- Middle ring of a gimbal that lets a spindle tilt 5° to any side. Datum: the crossing point of both pivot axes.
- Inside: a steel hub, Ø41. Two hardened Ø4 × 6 pins with 0.6 mm chamfers, on the horizontal axis, turn in it, between radii 17.8 and 23.8, and must be held by the ring.
- Outside: two ears, 10 mm wide, with a Ø50 inner face. Two equal pins on the vertical axis are fixed in them, reach in to radius 21.8, and must turn in the ring.
- The ears' inner step lies 4.7 mm behind the pivot axes.
- Up to 120 N a pin along the spindle. No end play is wanted.
- Slow rocking, greased, behind a rubber boot.
- 300 needed yearly.

The vertical pins turn in the ring itself, so phosphor bronze serves as ring and bearing at once. It is turned from bar, and the pin holes are reamed. The blind ones are first milled to depth, since a drill's point would break through the 0.8 mm under their floors, and take a bottoming reamer.

Ø42 inside and Ø49 outside leave 0.5 mm to hub and ears. The horizontal holes go through and are 0.02 under size, to grip their pins. The vertical ones are 0.03 over size and 2.7 mm deep from outside. Their floors stop the pins, which takes up the end play.

The pins' chamfers leave 2.1 mm of the depth to bear, so bearing pressure is 120 / (4 × 2.1) = 14 MPa. The ring bends most at the pins: 120 × 22.75 / 2 = 1,365 N mm. On a section 3.5 × 8 mm with a 4 mm hole that is about 42 MPa. The 8 mm width also keeps the ring clear of the ears' step when it tilts.

The model, in build123d:

```python
"""Gimbal ring. Turns on the ears' two pins, and carries the hub on two of its own; the pins also take the cutting torque.

Z runs along the spindle, X along the horizontal pivot axis and Y along the vertical one."""

import math
from build123d import *

TIGHT, EASY = 0.02, 0.03  # dowel holes are reamed so much under or over size
GIMBAL_BORE = 42
GIMBAL_D = 49
GIMBAL_W = 8
GIMBAL_PIN_D = 4
GIMBAL_PIN_DEPTH = 2.7


def section(*corners, origin=0):
    """Half section of a round piece: corners are (diameter, z) or (diameter, z, chamfer); the station origin becomes z = 0."""
    points = [Vector(corner[0] / 2, corner[1] - origin) for corner in corners]
    outline = []
    for i, (point, corner) in enumerate(zip(points, corners)):
        neighbours = (points[i - 1], points[(i + 1) % len(points)])
        outline += [point + (other - point).normalized() * corner[2] for other in neighbours] if len(corner) > 2 else [point]
    with BuildSketch(Plane.XZ) as sketch:
        Polygon(*outline, align=None)
    return sketch.sketch


def band(inner, outer, start, end, edge=0, origin=0):
    """Half section of a plain ring or groove."""
    corners = [(inner, start), (outer, start), (outer, end), (inner, end)]
    return section(*[(*c, edge) if edge and c[0] else c for c in corners], origin=origin)


def radial(angle, r, z):
    """A plane at that angle round the axis, whose normal points outward and whose x runs along the axis."""
    way = Vector(math.cos(math.radians(angle)), math.sin(math.radians(angle)), 0)
    return Plane(way * r + Vector(0, 0, z), x_dir=(0, 0, 1), z_dir=way)


with BuildPart() as ring:
    revolve(band(GIMBAL_BORE, GIMBAL_D, -GIMBAL_W / 2, GIMBAL_W / 2, 0.3), Axis.Z)
    with Locations(radial(0, 0, 0)):
        Hole((GIMBAL_PIN_D - TIGHT) / 2)
    with Locations(*[radial(angle, GIMBAL_D / 2, 0) for angle in (90, 270)]):
        Hole((GIMBAL_PIN_D + EASY) / 2, GIMBAL_PIN_DEPTH)

result = ring.part
```
